- Clamps the tail of a 6 mm wire rope to the outside of a winch drum's flange.
- Datum: the flange's flat face and the axis of an M6 bolt standing out of it. The bolt reaches 18 mm from the face, and its square neck the first 2 mm.
- The tail lies on the face in a straight line, its centre 8 mm from the bolt's axis.
- An M6 lock nut, 7 mm high, pulls the clamp down.
- Friction on the drum leaves 0.34 kN for the tail to hold. Count on a friction of 0.12.
- Outdoors. 50,000 a year.

Gripped on two sides at a friction of 0.12, the rope needs about 0.34 / 0.24 = 1.4 kN of squeeze. I aim for 1.7 kN.

The clamp is a bridge. Its heel stands on the flange 13.8 mm from the bolt, and on the other side the bend of its toe cradles the rope. The toe stops 1.5 mm above the flange, so the nut's force goes into the rope. The rope gets 13.8 / 21.8 of the bolt's force, so 2.7 kN is enough, which is easy for M6.

Across the 6.6 mm hole the bending comes to nearly 1,000 MPa in a strip 20 mm wide and 2.5 mm thick. That calls for C45 hardened to 42 HRC. Both sides are bent at 60 degrees in a progressive die. The top is 8.5 mm above the flange, so the bolt passes right through the nut.

The part in CadQuery (millimetres):

```python
"""Rope keeper. Its heel stands on the flange; the bend of its toe cradles the rope's tail and squeezes it."""

from math import cos, radians, sin, tan
import cadquery as cq


def polar(r, angle):
    return cq.Vector(r * cos(radians(angle)), r * sin(radians(angle)))


ROPE_D = 6
KEEPER_T = 2.5
KEEPER_L = 20
KEEPER_REACH = 8
KEEPER_HOLE = 6.6
KEEPER_BEND, KEEPER_R, KEEPER_GAP = 60, 4, 1.5
KEEPER_KNEE = KEEPER_REACH + KEEPER_R * tan(radians(KEEPER_BEND / 2))


def rounded(corners):
    """A bar along X whose section runs through (y, z, corner radius)."""
    bar = cq.Workplane("YZ").polyline([c[:2] for c in corners]).close().extrude(KEEPER_L / 2, both=True)
    for y, z, r in corners:
        if r:
            bar = bar.edges("|X").edges(cq.selectors.NearestToPointSelector((0, y, z))).fillet(r)
    return bar


def side(way, gap):
    foot = cq.Vector(KEEPER_KNEE + (ROPE_D - gap) / tan(radians(KEEPER_BEND)), gap)
    back, knee = foot + polar(KEEPER_T, 90 - KEEPER_BEND), KEEPER_KNEE + KEEPER_T * tan(radians(KEEPER_BEND / 2))
    return [(way * KEEPER_KNEE, ROPE_D, KEEPER_R), (way * foot.x, gap, 0), (way * back.x, back.y, 0), (way * knee, ROPE_D + KEEPER_T, KEEPER_R + KEEPER_T)]


keeper = (
    rounded(side(1, 0) + side(-1, KEEPER_GAP)[::-1])
    .faces(">Z")
    .workplane(origin=(0, 0, 0))
    .hole(KEEPER_HOLE)
)

result = keeper
```
